When a crawler slides sideways, its front idler pushes one wall of the side frame outward with up to 28 kN, and this piece has to tie both walls together around the idler. It is welded under the top of an inverted trough, 248 mm wide inside with 12 mm bend radii, whose underside lies 95 mm above the idler's axle. From the axle's normal position, a cross rib stands 396 mm behind, the trough ends 62 mm ahead, and the trough's own opening, 130 mm wide with 50 mm corners, starts 276 mm behind. The idler is 110 mm wide and 357 mm across, with a middle ridge 40 mm wide and 396 mm across; it moves 80 mm back and 50 mm forward, and comes in from the front. Before it, a spring pack 150 mm across slides in from the front too, its middle at the axle's height, under this piece.

The idler has to enter from the front, so the tie can't close in front of it. That makes it a fork: a bridge 124 mm deep against the rib, and two tines 51 mm wide that run 322 mm forward along the walls.

It is plasma-cut from 19.05 mm S355, which welds to the trough. That thickness leaves 1 mm over the spring pack, so it can't grow. The blank is 224 mm wide, so it clears the trough's bend radii. With the trough's 7.94 mm top and its wall, as thick and 264 mm high, both helping, I estimate 250 N/mm² in the fork at 28 kN, still to be tested.

The slot is 122 mm wide, which leaves the idler 6 mm a side. It starts 272 mm behind the axle. With the idler fully back, the ridge reaches 263 mm at the plate's lower face, so 9 mm remain there. The tightest spots are the slot's 46 mm corners, which the edges of the idler's rim pass with 3 mm to spare. All round, the slot is 4 mm smaller than the trough's opening, and that ledge gives room for a weld.

CAD program (FreeCAD, mm):

```python
"""Fork plate. Doubles the channel's top round the idler, and ties its two sides: 28 kN sideways on the idler leave 250 N/mm2 in the fork.

y runs forward, and the idler's axle is normally at y = 2056. z = 0 is the plate's lower face, 76 mm above that axle.
"""

import FreeCAD as App
import Part
from FreeCAD import Vector

PLATE = 9.53
FORK_T = 19.05
IDLER_D = 357
FRAME_IN = 248
FRAME_BEND = 12
IDLER_SLOT_Y, IDLER_SLOT_W, IDLER_SLOT_R, FORK_LEDGE = 1780, 130, 50, 4
TUBE = 152.4
BEAM_YS = [500, 1640]
RIB_YS = [BEAM_YS[0] - TUBE / 2, BEAM_YS[0] + TUBE / 2 - PLATE, BEAM_YS[1] - TUBE / 2, BEAM_YS[1] + 10]  # rear faces of the cross ribs; this plate starts against the last rib
GUIDE_REAR = RIB_YS[-1] + PLATE
GUIDE_FRONT = 2106


def idler_slot(ledge=0):
    width = IDLER_SLOT_W - 2 * ledge
    slot = Part.makeBox(width, IDLER_D + 100, FORK_T, Vector(-width / 2, IDLER_SLOT_Y + ledge, 0))
    corners = [e for e in slot.Edges if e.BoundBox.ZLength > FORK_T / 2]
    return slot.makeFillet(IDLER_SLOT_R - ledge, corners)


plate_w = FRAME_IN - 2 * FRAME_BEND
piece = Part.makeBox(plate_w, GUIDE_FRONT - GUIDE_REAR, FORK_T, Vector(-plate_w / 2, GUIDE_REAR, 0))
piece = piece.cut(idler_slot(FORK_LEDGE))

result = piece
Part.show(result)
```
